- Joins the lower and upper arms of a rotary positioner, 186 mm apart, and houses its motor.
- Datum: turning axis at the lower joint; x right, y rearward, z up.
- Each arm: 66 mm wide, reaching y 112; M5 screws at x ±27, y 68 and 104, entering 8 mm; 3 mm dowels at x ±27, y 75.
- A plate of 60 mm radius turns in front.
- Motor: 42.3 mm square, centred at y 87.7, up to z 39, shifting ±1 mm in y. Its lead grommet (3 mm out, 8 wide) and a sensor lead at x -27, y 87 stand on the left while the column is lowered over them.
- A lower rail fills the space left of x -35 up to z 8.
- Carries a 46 x 32 mm circuit board (two M3, 38 apart), a 2 mm rear cover and a left flank plate (M4 at y 74 and 98, z 45 and 141).
- Loads: 23 N on the axis, spreading the arms; in lifting, 35 N at y -149, taken by one arm.
- Indoors; 50 a year.

The loads are small: lifting, the larger, gives 35 N x 235 mm to the column's middle, or 8 N m. What counts is that the ends are parallel and the motor fits.

I mill it from 6061, pocketed from the rear, and cut both ends in that same set-up. The front face stands at y 62, 2 mm behind the turning plate. A 3 mm front wall leaves 1.6 mm before the motor, or 0.6 when it is shifted forward.

Side walls of 7 mm take the flank plate's M4 threads and the rear cover's M3. The ends are 21 mm solid for the M5 threads and dowels, with a channel 44 mm wide through them for motor and cables. A slot 16 mm wide in the foot passes over the grommet and leads.

The body extends left to x -44, which widens the pocket for wiring; its foot is cut back to x -33 up to z 9, over the rail. A rib across the pocket carries the board.

CAD program (CadQuery, mm):

```python
"""Column."""

import cadquery as cq

PITCH = {2.5: 0.45, 3: 0.5, 4: 0.7, 5: 0.8, 6: 1.0}
TAP_DRILL = {2.5: 2.05, 3: 2.5, 4: 3.3, 5: 4.2, 6: 5.0}
DOWEL_D = 3
DOWEL_LEAD = 0.3
DOWEL_GRIP = 0.02
EDGE = 0.5
ARM_W = 66
ARM_BACK = 112
COVER_T = 2
COLUMN_H, COLUMN_FRONT, COLUMN_LEFT = 186, 62, -44
COLUMN_BACK = ARM_BACK - COVER_T
WALL_X = 27  # the screws in the side walls of housing and head
both_sides = lambda x, *ys: [(side * x, y) for y in ys for side in (-1, 1)]
COLUMN_SCREWS = both_sides(WALL_X, 68, 104)
COLUMN_DOWELS, DOWEL_DEPTH = both_sides(WALL_X, 75), 6
CHANNEL_W, COLUMN_WALL = 44, 3  # the motor's room in the column
COLUMN_SIDE, COLUMN_END, COLUMN_POCKET_R = 7, 21, 9  # walls of the wide pocket
LEAD_SLOT_X, LEAD_SLOT_Y, LEAD_SLOT_H = -31, (80, 96), 22  # the column passes over the motor's grommet and all leads here
RAIL_REBATE_H = 9  # clears the lower rail
COLUMN_COVER_SCREWS = [(x, z) for x in (COLUMN_LEFT + 4, ARM_W / 2 - 4) for z in (30, 93, 156)]
SIDE_PLATE_SCREWS = [(y, z) for y in (74, 98) for z in (45, 141)]
JUNCTION_Z = 93
JUNCTION_HOLES = both_sides(19, 0)
RIB_W, RIB_H = 7, 6  # across the column, under the board


def top(z):
    return cq.Workplane("XY", origin=(0, 0, z))


def underside(z):
    """A face that looks down; its y runs the other way."""
    return cq.Workplane(cq.Plane((0, 0, z), (1, 0, 0), (0, 0, -1)))


def flipped(points):
    return [(x, -y) for x, y in points]


def drilled(body, face, points, d, depth, lead_in=0):
    spots = body.copyWorkplane(face).pushPoints(points)
    if lead_in:
        return spots.cskHole(d, d + 2 * lead_in, 90, depth)
    return spots.hole(d, depth)


def tapped(body, face, points, size, depth, through=False):
    body = drilled(body, face, points, size, depth)
    if not through:
        body = drilled(body, face, points, TAP_DRILL[size], depth + 3 * PITCH[size])
    return body


def block(x0, x1, y0, y1, z0, z1):
    return cq.Workplane("XY", origin=(x0, y0, z0)).box(x1 - x0, y1 - y0, z1 - z0, centered=False)


def lead_way(x0, x1, ys, radius):
    return block(x0, x1, *ys, 0, LEAD_SLOT_H).edges("|Z").fillet(radius)


LEAD_SLOT = (LEAD_SLOT_X, -CHANNEL_W / 2 + 7, LEAD_SLOT_Y, 4.5)
COLUMN_BAYS = [(COLUMN_END, JUNCTION_Z - RIB_W / 2), (JUNCTION_Z + RIB_W / 2, COLUMN_H - COLUMN_END)]
JUNCTION_Y = COLUMN_FRONT + COLUMN_WALL + RIB_H
ROOM_Y = COLUMN_FRONT + COLUMN_WALL


def column_pocket(floor, low=COLUMN_END, high=COLUMN_H - COLUMN_END):
    return (
        block(COLUMN_LEFT + COLUMN_SIDE, ARM_W / 2 - COLUMN_SIDE, floor, COLUMN_BACK, low, high)
        .edges("|Y")
        .fillet(COLUMN_POCKET_R)
    )


def column_channel(end):
    """Opens the pocket to the housing at 0, or to the head at COLUMN_H."""
    reach = COLUMN_END + 2 * COLUMN_POCKET_R
    return (
        block(-CHANNEL_W / 2, CHANNEL_W / 2, ROOM_Y, COLUMN_BACK, end - reach, end + reach)
        .edges("|Y")
        .fillet(COLUMN_POCKET_R)
    )


def rear_face(y):
    """A face that looks toward +y; its x runs the other way, its y runs up."""
    return cq.Workplane(cq.Plane((0, y, 0), (-1, 0, 0), (0, 1, 0)))


def from_behind(points):
    return [(-x, z) for x, z in points]


LEFT_FACE = cq.Workplane(cq.Plane((COLUMN_LEFT, 0, 0), (0, -1, 0), (-1, 0, 0)))
JUNCTION_TAPS = [(x, JUNCTION_Z + z) for x, z in JUNCTION_HOLES]

column = (
    block(COLUMN_LEFT, ARM_W / 2, COLUMN_FRONT, COLUMN_BACK, 0, COLUMN_H)
    .faces("<Y")
    .edges("|Z")
    .chamfer(EDGE)
    .cut(column_pocket(JUNCTION_Y))
)
for room in (*[column_pocket(ROOM_Y, *bay) for bay in COLUMN_BAYS], column_channel(0), column_channel(COLUMN_H)):
    column = column.cut(room)
column = column.cut(lead_way(*LEAD_SLOT))
column = column.cut(block(COLUMN_LEFT, -ARM_W / 2, COLUMN_FRONT, COLUMN_BACK, 0, RAIL_REBATE_H))

for end, way in ((top(COLUMN_H), list), (underside(0), flipped)):
    column = tapped(column, end, way(COLUMN_SCREWS), 5, 10)
    column = drilled(column, end, way(COLUMN_DOWELS), DOWEL_D - DOWEL_GRIP, DOWEL_DEPTH, DOWEL_LEAD)
column = tapped(column, rear_face(COLUMN_BACK), from_behind(COLUMN_COVER_SCREWS), 3, 7)
column = tapped(column, rear_face(JUNCTION_Y), JUNCTION_TAPS, 3, 5.5)
column = tapped(column, LEFT_FACE, from_behind(SIDE_PLATE_SCREWS), 4, COLUMN_SIDE, through=True)

result = column
```
